Design the housing of a small air-driven wire scissor. It is the cylinder and also holds the blades. All distances run forward from the middle of its rear face.

- Piston: Ø20 bore, rear face at 13 mm at rest, 7.5 mm thick, 11 mm stroke. The housing must stop it, and it strikes hard when a wire parts.
- Return spring: Ø17.4, ending at 49.5 mm.
- Rear closure: M22 × 0.75 thread, then a Ø20.5 sealing bore from 6.8 to 14.2 mm.
- Two blades, 6 mm thick together, on a pin at 61.5 mm. The pin has an M3 end at the top and a Ø8.47 head below; their tails reach back to 36 mm.
- Left side: a flat seat with two M3 screws at 29 mm, 9.5 mm above and below centre, and air at 13 mm inside a 12 × 2 O-ring centred at 18 mm.
- A Ø2 spring pin stands 7 mm out on the left at 58.5 mm, 7 mm up.
- It drops into a 24.1 mm high notch.
- Air at 6 bar; 360 a year.

Everything here lies on one axis inside a 24 mm square, so walls are thin. I choose 7075-T6, milled from square bar and hard anodised for the sliding piston.

The wall is 2 mm at the Ø20 bore, where 6 bar gives 0.6 × 20 / (2 × 2) = 3 MPa. It is 1 mm outside the cap thread. The bores step down from the rear, so they are all cut from one end.

Between the Ø20 and Ø18.4 bores, a 45° seat 0.8 mm wide stops the piston. It spreads the blow where a square ledge would have a sharp root.

The blade slot is 6.06 mm high, leaving 0.06 mm of play. The upper cheek carries the M3 thread and the lower one a Ø8.5 hole that supports the pin's head. The nose tapers to 13 mm. Further M3 holes on the other sides allow other mountings.

CAD program (build123d, mm):

```python
"""Cutter body."""

from typing import NamedTuple
from build123d import *

PX = (1, 0, 0)
NX = (-1, 0, 0)
PY = (0, 1, 0)
PZ = (0, 0, 1)
NZ = (0, 0, -1)
ON_BASE = (Align.CENTER, Align.CENTER, Align.MIN)
PITCH = {2: 0.4, 3: 0.5, 4: 0.7, 5: 0.8, 6: 1}  # ISO coarse threads
LEAD = 0.5  # chamfer at the mouth of the blade slot


class Holes(NamedTuple):
    """A set of equal holes."""
    into: tuple  # the way in
    at: list  # their mouths
    d: float  # diameter; of a thread, the major one
    depth: float
    thread: float = 0  # tapped length
    steps: tuple = ()  # (diameter, depth) of wider steps, widest first
    through: bool = False
    fit: bool = False  # reamed or bored to H7
    flat: bool = False  # flat bottom
    lead: float = 0  # chamfer or countersink at the mouth
    fine: float = 0  # pitch of a fine thread

    @property
    def pitch(self):
        return self.fine or PITCH[self.d]

    @property
    def core(self):
        return round(self.d - self.pitch, 2) if self.thread else self.d


def tapped_through(into, at, m, depth, steps=()):
    return Holes(into, at, m, depth, thread=depth, steps=steps, through=True)


BODY, BODY_L, NOSE_END, NOSE_TIP_W, NOSE_T = 24, 53, 67.5, 13, 20
NOSE_R = (BODY - NOSE_T) / 2
PIVOT_Y = 61.5
PIVOT_M = 3
PIN_HEAD_D = 8.5
BLADE_T, SLOT_PLAY, SLOT_Y = 3, 0.06, 49  # a blade's tail and jaw are twice as thick as its hub and leaf
SLOT_Z = (-BLADE_T - SLOT_PLAY, BLADE_T)  # the blades are sprung against the upper cheek; the lower one is a backstop
MOUNT, SIDE_MOUNT_Y, TOP_MOUNT_Y = 9.5, (4, 24), (10, 40)
SEAT_MOUNT_Y = 29
BORE, STROKE, SPRING_BORE, BORE_END = 20, 11, 18.4, 49.5
CAP_THREAD = 22
CAP_PITCH = 0.75
CAP_HOLE_L = 6.8
CAP_SEAT_D, CAP_SEAT_END = 20.5, 14.2  # wider than the piston's O-ring, which so passes the port untouched
PISTON_Y = 13
PISTON_L = 7.5
LANDING = (BORE - SPRING_BORE) / 2  # the piston's stroke ends on a 45 degree seat between the two bores
LANDING_Y = PISTON_Y + PISTON_L + STROKE - LANDING
PORT_Y, PORT_D = 13, 2
WIRE_PIN_D = 2
WIRE_PIN_AT = (-19, 58.5, 7)


def mount_holes(into, at, depth=4.8):
    return Holes(into, at, 3, depth, thread=depth - 0.8, flat=True)


BODY_HOLES = {
    "thread": Holes(PY, [(0, 0, 0)], CAP_THREAD, CAP_HOLE_L, thread=5.6, fine=CAP_PITCH, flat=True),
    "cap seat": Holes(PY, [(0, CAP_HOLE_L, 0)], CAP_SEAT_D, CAP_SEAT_END - CAP_HOLE_L, fit=True, flat=True, lead=0.3),
    "bore": Holes(PY, [(0, CAP_SEAT_END, 0)], BORE, LANDING_Y - CAP_SEAT_END, fit=True, flat=True, lead=0.2),
    "spring": Holes(PY, [(0, 0, 0)], SPRING_BORE, BORE_END, flat=True),
    "landing": Holes(PY, [(0, LANDING_Y, 0)], SPRING_BORE, LANDING, flat=True, lead=LANDING),
    "pivot head": Holes(PZ, [(0, PIVOT_Y, -NOSE_T / 2)], PIN_HEAD_D, NOSE_T / 2 + SLOT_Z[0], through=True, fit=True, lead=0.3),
    "pivot": tapped_through(PZ, [(0, PIVOT_Y, SLOT_Z[1])], PIVOT_M, NOSE_T / 2 - SLOT_Z[1]),
    "port": Holes(PX, [(-BODY / 2, PORT_Y, 0)], PORT_D, 2.5),
    "wire pin": Holes(PX, [(-BODY / 2, *WIRE_PIN_AT[1:])], WIRE_PIN_D, 7.5, steps=((3, 2.8),)),
    "top": mount_holes(NZ, [(x, y, BODY / 2) for x in (-MOUNT, MOUNT) for y in TOP_MOUNT_Y]),
    "bottom": mount_holes(PZ, [(x, y, -BODY / 2) for x in (-MOUNT, MOUNT) for y in TOP_MOUNT_Y]),
    "right": mount_holes(NX, [(BODY / 2, SIDE_MOUNT_Y[1], z) for z in (-MOUNT, MOUNT)]),
    "left": mount_holes(PX, [(-BODY / 2, SEAT_MOUNT_Y, z) for z in (-MOUNT, MOUNT)], 5.2),
    "right rear": mount_holes(NX, [(BODY / 2, SIDE_MOUNT_Y[0], z) for z in (-MOUNT, MOUNT)], 3.8),
}


def slab(xs, ys, zs, mode=Mode.ADD):
    with Locations([(sum(xs) / 2, sum(ys) / 2, sum(zs) / 2)]):
        Box(*(abs(b - a) for a, b in (xs, ys, zs)), mode=mode)


def drill(*sets):
    for holes in sets:
        with Locations(*[Plane(at, z_dir=holes.into) for at in holes.at]):
            for d, depth in (*holes.steps, (holes.d, holes.thread), (holes.core, holes.depth)):
                if depth:
                    Cylinder(d / 2, depth, align=ON_BASE, mode=Mode.SUBTRACT)
            if holes.lead:
                Cone(holes.d / 2 + holes.lead, holes.d / 2, holes.lead, align=ON_BASE, mode=Mode.SUBTRACT)


half = BODY / 2
with BuildPart() as part:
    with BuildSketch():
        Polygon((-half, 0), (half, 0), (half, BODY_L), (NOSE_TIP_W / 2, NOSE_END), (-NOSE_TIP_W / 2, NOSE_END), (-half, BODY_L), align=None)
    extrude(amount=half, both=True)
    with BuildSketch(Plane.YZ):  # the nose is thinner than the body
        with Locations((BODY_L + half, NOSE_T / 2 + half), (BODY_L + half, -NOSE_T / 2 - half)):
            RectangleRounded(BODY, BODY, NOSE_R)
    extrude(amount=half, both=True, mode=Mode.SUBTRACT)
    slab((-half, half), (SLOT_Y, NOSE_END), SLOT_Z, Mode.SUBTRACT)
    mouth = part.edges().filter_by(Axis.X).group_by(Axis.Y)[-1].sort_by(Axis.Z)[1:3]
    chamfer(mouth, LEAD)
    drill(*BODY_HOLES.values())

result = part.part
```
